Four equal pins join the link and the shock of a prosthetic knee to two aluminium members at least 43.6 mm wide. Measured from a member's mid-plane, a central slot 10.4 or 12.4 mm wide holds the moving eye with its 10 mm plain bush; the pin's bore is 10 mm from the inner face to a shoulder 12.5 mm beyond the middle, and M8 from there to the outer face. A pin carries up to 5.0 kN across the slot while the eye swings on it, may not stand out past 21.8 mm on either side because frame cheeks pass close by, and is fitted from the inner side only; 160 are used a year.

Nothing may stand proud, so a head or a nut is out. The pin slides in from the inner side and screws home against its own shoulder, with a 5 mm hexagon sunk in the visible end.

The journal is 34 mm long and the M8 end 8.5 mm. Seated on the shoulder at 12.5 mm, the pin ends 21 mm out on one side and 21.5 mm on the other, both inside the limit.

Across the narrow slot, 5.0 kN bends the pin with about 2,500 N × 5.2 mm = 13 N m. A 10 mm round has a modulus of 98 mm³, so this is 133 MPa, and shear adds 32 MPa. Strength is not the issue; wear is. I take 420 stainless, turned, hardened and ground to 9.98 mm for the bush, then passivated. A relief behind the thread lets the shoulder seat flat. The eye tugs at the pin with every step and could unscrew it, so the thread is wetted with a locking sealant when the pin is fitted.

CAD program (CadQuery, mm):

```python
"""Link pin. Slides through the member's inner side and the bush, and screws home against its shoulder in the member's outer side.
z = 0 is the threaded tip, 21 mm outward from the member's mid-plane; z points to the inner side."""

import math
import cadquery as cq

LEAD_IN = 0.3
JOURNAL_FIT = 0.02
RELIEF = 1.5
THREAD_ROOT = 0.7
LINK_PIN_D, PIN_JOURNAL, PIN_THREAD, PIN_THREAD_LENGTH, PIN_RELIEF, PIN_KEY = 10, 34, 8, 8.5, 2, 5
KEY_DEPTH, KEY_DRILL_DEPTH = 4, 5                               # hexagon sockets


def key_socket(key):
    """A hexagon down from z = 0, broached in a drilled hole."""
    return (
        cq.Workplane("XY")
        .polygon(6, key / math.cos(math.radians(30)))
        .extrude(-KEY_DEPTH)
        .union(drilled(key - 0.1, KEY_DRILL_DEPTH, 140))
    )


def threaded_end(d, length, relief=RELIEF):
    """The half section of a male thread, from its tip at z = 0 to the shoulder."""
    neck = d / 2 - THREAD_ROOT * relief / RELIEF
    return [(neck, 0), (d / 2, d / 2 - neck), (d / 2, length - relief), (neck, length - relief), (neck, length)]


def drilled(d, depth, point=118):
    """A blind hole down from z = 0 that ends in a drill's point."""
    return turned_piece([(0, 0), (d / 2, 0), (d / 2, -depth), (0, -depth - d / 2 / math.tan(math.radians(point / 2)))])


def turned_piece(profile):
    """A round piece from its half section (radius, z)."""
    return cq.Workplane("XZ").polyline(profile).close().revolve(360, (0, 0, 0), (0, 1, 0))


PIN_LENGTH = PIN_THREAD_LENGTH + PIN_JOURNAL


def link_pin_profile():
    r = (LINK_PIN_D - JOURNAL_FIT) / 2
    return [*threaded_end(PIN_THREAD, PIN_THREAD_LENGTH, PIN_RELIEF), (r - LEAD_IN, PIN_THREAD_LENGTH), (r, PIN_THREAD_LENGTH + LEAD_IN),
            (r, PIN_LENGTH - LEAD_IN), (r - LEAD_IN, PIN_LENGTH)]


pin = turned_piece([(0, 0), *link_pin_profile(), (0, PIN_LENGTH)])
pin = pin.cut(key_socket(PIN_KEY).translate((0, 0, PIN_LENGTH)))

result = pin
```
